Air is drawn from a small surgical punch through a thin silicone hose. This part connects the hose to the punch's nylon body.

- Body: a 0.8 mm hole, 3.0 mm deep from the side face, ending at a step down to 0.5 mm. The joint must be airtight.
- Hose: 0.5 mm bore, 0.9 mm outside. Its end lies 0.2 mm from the side face. A 6 mm sleeve starts there too, squeezes the hose and must reach past the part's tip to guard the hose from its edge.
- Load: the hose may be tugged sideways with 3 N.
- It carries air only, but is gas sterilised and stored for years.

Quantity: 30,000 a year.

A plain length of stainless 304 capillary tube does this job, cut to length and deburred, with no machining.

The outside is 0.7 mm. That leaves 0.05 mm a side for glue in the hole, stretches the hose by two fifths so that it grips, and still lands on the step round the 0.5 mm passage. The bore is 0.4 mm.

It is 7.5 mm long: 3.0 mm in the body and 4.5 mm outside. The hose grips 4.3 mm of it, and the sleeve runs 1.7 mm past the tip.

A 3 N tug at the tip bends it with 3 x 4.5 = 13.5 N·mm. The section modulus is 0.030 mm³, so the stress is 450 MPa. Annealed tube would bend, so the tube is hard drawn.

The part in CadQuery (millimetres):

```python
"""Nipple."""

import cadquery as cq

NIPPLE_D, NIPPLE_BORE, NIPPLE_L = 0.7, 0.4, 7.5  # 22 gauge, hard drawn
outside = NIPPLE_D
bore = NIPPLE_BORE
length = NIPPLE_L

result = cq.Workplane("XY").circle(outside / 2).circle(bore / 2).extrude(length)
```
